A sliding quill is fed by a steel screw, M8x1, that turns in place. This part is the nut between them, and moves the quill 1 mm a turn with up to 200 N by hand.

Places at mid-stroke, in mm behind the quill's rear shoulder:

- 0 to 8: the quill's tail, M40x1. A bearing ring ends flush with it and must stay free to slide.
- To 18: the spindle's locknuts, 25 across, turning at 5,180 rpm. The spindle's 15 mm tail ends at 19.
- From 24: the feed screw. Its 17 mm collar begins at 38.
- At 36: the housing's end wall, with a 20 mm hole round the screw.

Quill and spindle move 3 mm each way; screw and wall don't. The front of the part runs into the housing's 45 mm bore, in which the quill slides. It goes on last, from behind, over the tightened locknuts. We need 1,000 a year.

As a nut on a steel screw, it is turned from CuSn12 bronze, which runs well on steel.

The difficulty is length. With the quill right forward, the nut draws away from the screw; right back, it comes up against the wall. The feed thread runs from 21 to 34 mm. In the forward position 7 mm of it still hold the screw. The last 3 mm are a nose 16 mm across, which enters the wall's 20 mm hole when the quill is back and stops 1 mm from the screw's collar. Without the nose only 4 mm of thread would be left in the forward position.

The front end screws over the quill's tail. Its inner step lies 2.5 mm behind the bearing ring, which stays free. A chamber 28 mm across then gives the locknuts 1.5 mm all round and the spindle's tail 2 mm at its end.

Outside it is 44.5 mm, so it passes into the 45 mm bore without guiding there. Two 3 mm holes in the rear face take a pin spanner.

The part in OpenSCAD (millimetres):

```openscad
// End sleeve. Screws over the quill's tail once the spindle's nuts are locked. Its nose keeps the feed screw engaged with the quill right out.
// z runs to the rear; the quill's rear shoulder, from which the brief measures, is at z = 131.

$fn = 96;

LEAD_IN = 0.5;
QUILL_D = 45;
QUILL_X = [-10, 139];
QUILL_TAIL_THREAD = 40;
QUILL_THREAD_L = 8;
SPANNER_D = 3;
SPANNER_R = 18.5;
NUT_ROOM_D = 28;
QUILL_SCREW_D = 8;
QUILL_NUT_X = [152, 165];
QUILL_NUT_NOSE_D = 16;
QUILL_NUT_NOSE_L = 3;
QUILL_STEP_X = QUILL_X[1] - QUILL_THREAD_L;
eps = 0.01;

// A ring or plug with its outer edges broken.
module ring(outside, bore, z0, z1, edge = 0.4) {
    r = outside / 2;
    rotate_extrude()
        polygon([
            [bore / 2, z0], [r - edge, z0], [r, z0 + edge],
            [r, z1 - edge], [r - edge, z1], [bore / 2, z1]
        ]);
}

// A hole along z, with a lead-in at its mouth.
module bore(d, mouth, end, lead = LEAD_IN) {
    dir = sign(end - mouth);
    rotate_extrude()
        polygon([
            [0, mouth - dir * eps], [d / 2 + lead, mouth - dir * eps],
            [d / 2 + lead, mouth], [d / 2, mouth + dir * lead],
            [d / 2, end], [0, end]
        ]);
}

// A blind hole down from a face.
module drill(d, at, depth) {
    translate(at - [0, 0, depth])
        cylinder(d = d, h = depth + eps);
}

floor_z = QUILL_NUT_X[0];
nose = QUILL_NUT_X[1];
thread_end = QUILL_X[1] + 2.5;
back = nose - QUILL_NUT_NOSE_L;

difference() {
    union() {
        ring(QUILL_D - 0.5, 0, QUILL_STEP_X, back);
        ring(QUILL_NUT_NOSE_D, 0, back - 1, nose);
    }
    bore(QUILL_TAIL_THREAD, QUILL_STEP_X, thread_end, 0.3);
    // Thread relief
    translate([0, 0, thread_end - 2])
        cylinder(d = QUILL_TAIL_THREAD + 0.5, h = 2);
    bore(NUT_ROOM_D, thread_end, floor_z);
    bore(QUILL_SCREW_D, nose, floor_z - eps);
    for (side = [-1, 1])
        drill(SPANNER_D, [side * SPANNER_R, 0, back], 4);
}
```
